- Seals a steel plate, 224 × 104 mm with R 8 corners, over a 184 × 68 opening in the base of a robot.
- The plate is held by four M6 screws at ±103 and ±24 mm from the centre. A spacer sleeve round each, 10 across and 4 long, sets the gap.
- One face is zinced steel, the other painted iron casting.
- Dust and splashes, no pressure. It comes out whenever the cables are renewed, and is fitted by feel through a hatch. 150 a year.

With no pressure to hold, closed-cell foam is enough, and it follows a painted casting better than hard rubber would. It is 6 thick and gets squeezed to the spacers' 4, a third of its height, however hard the screws are tightened.

The frame follows plate and opening, so it is 20 wide at the ends and 18 along the sides. The screw holes are cut to 10, the spacers' own size, not to the screws'. The foam then carries its four spacers, and the fitter doesn't have to hold loose sleeves behind a hatch. Inside each hole 6 mm of foam still runs unbroken round the opening.

A laser cuts it from sheet, with no tool to make.

The part in build123d (millimetres):

```python
"""Bulkhead gasket."""

from build123d import *

BULKHEAD = (224, 104)
MANHOLE = (184, 68)
BULKHEAD_SCREWS = [(x, y) for x in (-103, 103) for y in (-24, 24)]
GASKET, PLATE_SPACER = 6, (6.4, 10, 4)  # the foam is squeezed to the spacers' length
CUT = Mode.SUBTRACT
outside = BULKHEAD
inside = MANHOLE
radius = 12
screws = BULKHEAD_SCREWS

with BuildPart() as foam:
    with BuildSketch():
        RectangleRounded(*outside, 8)
        RectangleRounded(*inside, radius, mode=CUT)
        with Locations(*screws):
            Circle(PLATE_SPACER[1] / 2, mode=CUT)
    extrude(amount=GASKET)

result = foam.part
```
